- Carries the main switch, reset button and service socket on the side of an AGV.
- Datum: centre of a 95 x 30 mm opening in a flat, 4 mm thick shell wall. Its ends are sawn on a curve, so it is 95 mm wide at the wall's inner face and 99 mm at the outer. The wall has 3.4 mm holes at (±53.5, ±14) mm.
- Main switch: snaps into a 30 x 22 mm cut-out; bezel 33 mm wide, rocker 7 mm proud.
- Reset button: 19 mm thread, 22 mm bezel, nut 22 mm across flats.
- Service socket: 16 mm thread, 20 mm bezel, nut 19 mm across flats.
- The nuts must sit within the opening.
- Nothing may stand more than 12 mm out of the wall.
- Pressed by thumb, indoors. 200 a year.

Three devices in a row have to share 95 mm, and the two nuts are wider across their corners than the bezels in front of them. I put the socket at -35 mm, the switch at -1 mm and the button at +34 mm. That leaves 7.5 mm between neighbouring bezels, and the corners of both nuts still clear the ends of the opening.

The panel is a flat 116 x 40 mm plate. On the wall's outer face it overlaps the opening by 8.5 mm at the ends and 5 mm above and below, so the wall supports it on all sides and a thumb bends it only across the 30 mm height.

Sheet of 2 mm DC01 is enough for that, and with the 7 mm rocker the whole stands 9 mm out. As cut, the round holes have 0.2 mm of play on their threads. Powder 0.06 to 0.1 mm thick would take 0.12 to 0.2 mm of that, and as much off the switch's cut-out, so all three are masked for coating. Four 3.4 mm holes match those in the wall.

All the openings come from one laser cut. It leaves the panel's front edge sharp, 2 mm out of the wall where a hand meets it, so a 0.4 mm chamfer breaks that edge all round before coating. Corners of 3 mm radius and black powder coating finish it.

CAD program (CadQuery, mm):

```python
"""Switch panel."""

import cadquery as cq

SIDES = ENDS = (1, -1)  # above then below; right then left, seen from outside
CLEAR = {3: 3.4, 4: 4.5, 5: 5.5, 6: 6.6, 8: 9, 10: 11}  # ISO 273 medium
PANEL = (116, 40)
PANEL_T = 2
EDGE_BREAK = 0.4  # on the front edge, which a hand meets; before coating
PANEL_HOLES = [(i * 53.5, j * 14) for i in ENDS for j in SIDES]
SOCKET_U, SOCKET_HOLE, SWITCH_U, SWITCH_CUT, RESET_U, RESET_HOLE = -35, 16.2, -1, (30, 22), 34, 19.2


# The front edge is broken before the openings are cut, so they stay sharp.
panel = (
    cq.Workplane("XY")
    .rect(*PANEL)
    .extrude(PANEL_T)
    .edges("|Z")
    .fillet(3)
    .faces(">Z")
    .edges()
    .chamfer(EDGE_BREAK)
)

openings = (
    cq.Workplane("XY")
    .pushPoints(PANEL_HOLES)
    .circle(CLEAR[3] / 2)
    .pushPoints([(SOCKET_U, 0)])
    .circle(SOCKET_HOLE / 2)
    .pushPoints([(RESET_U, 0)])
    .circle(RESET_HOLE / 2)
    .pushPoints([(SWITCH_U, 0)])
    .rect(*SWITCH_CUT)
    .extrude(PANEL_T)
)

result = panel.cut(openings)
```
